A formed plastic band surrounds the sensors and computer of an outdoor robot. Its foot has to be sealed against the flat metal deck on which it stands.

- The band's foot is 380 x 546 mm outside, with 57 mm corner radii and a 3 mm wall.
- The deck is 380 mm wide, so the band stands flush with its long edges.
- Fitted, the foot is 2 mm above the deck.
- Pillars inside the band come within 15 mm of its outside.
- Eight nuts pressed into the deck also stand inside the band, four along each long side. They are 8.7 mm across and 2 mm proud, with their centres 12 mm in from the deck's edge.
- The foot is trimmed plastic and may wander inward by a millimetre or two.
- Rain and splashes from the wheels, IP54; 100 pieces a year.

A trimmed plastic foot is never quite flat or quite in place, so I want soft foam that is wider than the wall. Closed-cell EPDM, 3 mm thick, is squeezed to the 2 mm gap. At about 15 kPa under a 3 mm wall some 1,750 mm long, it pushes back with only 80 N, which will not lift or warp the band.

The frame follows the band's outside, 380 x 546 mm with 57 mm corners, so nothing sticks out past the deck's edge. It is 6 mm wide, twice the wall. The foot can then sit up to 3 mm further in and still land on foam, and 9 mm remains to the pillars. The deck's nuts are closer: they begin 12 - 4.35 = 7.65 mm in from the edge, which leaves 1.65 mm beside the foam, so the frame can't be made much wider. It is cut from sheet as one closed ring, because a butt joint would be the first place to leak.

CAD program (FreeCAD, mm):

```python
"""Band gasket."""

import FreeCAD as App
import Part
from FreeCAD import Vector

gasket_t = 3
band_w = 380
band_l = 546
band_corner = 57
strip_w = 6


def pad(w, l, r, z0, z1, at=(0, 0)):
    box = Part.makeBox(w, l, z1 - z0, Vector(at[0] - w / 2, at[1] - l / 2, z0))
    corners = [
        e for e in box.Edges
        if abs(e.Vertexes[0].Z - e.Vertexes[-1].Z) > (z1 - z0) / 2
    ]
    return box.makeFillet(r, corners)


w = band_w
l = band_l
corner = band_corner
inset = 0
width = strip_w
thickness = gasket_t

outer, inner = [
    pad(w - 2 * off, l - 2 * off, corner - off, 0, thickness)
    for off in (inset, inset + width)
]
frame = outer.cut(inner)

result = frame
Part.show(result)
```
